- Task: hide the axle nut in the middle of a robot's wheel, and come off by hand for service.
- Datum: the floor of the wheel's recess, on the axle's line; outward is positive.
- The recess is 7 mm deep, 30 mm across at its mouth and 29 at the floor.
- The axle ends at +12 mm; its washer is 18 mm across.
- The floor has four windows, 90° apart and 9 mm wide, reaching in to a radius of 11.5 mm. Behind each one's outer edge the wall opens at 45° from a radius of 14.5 to 15.1 mm, 1.0 to 1.6 mm below the floor. There is free space behind.
- Nothing may stand out past +20 mm, the side of the robot.
- It meets shoes, table legs and mop water.
- 4,000 a year are needed.

A cap that is pulled off by hand wants a snap and no screw, so it is moulded in polypropylene, which bends many times without cracking. Four fingers reach through the windows and hook behind them with 0.55 mm barbs. To pass the 14.5 mm edge each finger bends 0.45 mm over 8.6 mm of free length. A finger is a piece of a tube, 1.5 mm thick but 2.1 mm deep over its curve at the root, so its inner corners lie 1.1 mm from the neutral axis. That strains them by about 3 x 1.1 x 0.45/8.6² = 2.0 %, which polypropylene takes time after time. The window's 45° slope pushes the barbs inward again when someone pulls.

Between the fingers stand four legs that end on the recess's floor. A kick on the cap goes into them and doesn't drive the fingers further in.

The top is 14.5 mm above the floor and 1.5 mm thick, which leaves 1 mm over the axle's end and stays inside the robot's side. The gaps between fingers and legs taper by 3.5°, so the mould's halves can shut on each other there without slides.

CAD program (build123d, mm):

```python
"""Hub cap. Z runs outward along the axle from the robot's middle; the recess's floor is at Z = HUB_OUT."""

from build123d import *

SHUT_OFF = 3.5
HUB_OUT = 150
WHEEL_OUT = 157
RECESS_D = 30
LIP = 0.5
BARB = 0.55
BARB_AT = HUB_OUT - 1.6
FINGERS = 4
FINGER_ROOT = WHEEL_OUT
AXLE_END = 162
HUB_CAP_R, FINGER_TIP = RECESS_D / 2 - LIP - 0.1, BARB_AT - 1.7


def hub_cap_gaps():
    """Between fingers and legs, and under the legs."""
    with BuildPart() as gaps:
        for count, wide, end in ((2 * FINGERS, 4, FINGER_ROOT), (FINGERS, 11, HUB_OUT)):
            with BuildSketch(Plane.XY.offset(FINGER_TIP)):
                with PolarLocations(HUB_CAP_R, count, 180 / count):
                    Rectangle(6, wide)
            extrude(amount=end - FINGER_TIP, taper=SHUT_OFF)
    return gaps.part


r, top, wall, root, tip = HUB_CAP_R, AXLE_END + 2.5, 1.5, WHEEL_OUT + 3, FINGER_TIP
with BuildPart() as cap:
    with BuildSketch(Plane.XZ):
        Polygon((0, top), (r - 2.5, top), (r - 0.15, root), (r, BARB_AT), (r + BARB, BARB_AT), (r + BARB - 0.05, BARB_AT - 0.3), (r - 0.1, tip), (r - wall, tip),
                (r - wall - 0.2, root - 0.2), (r - 3.6, top - wall), (0, top - wall), align=None)
    revolve(axis=Axis.Z)
    add(hub_cap_gaps(), mode=Mode.SUBTRACT)

result = cap.part
```
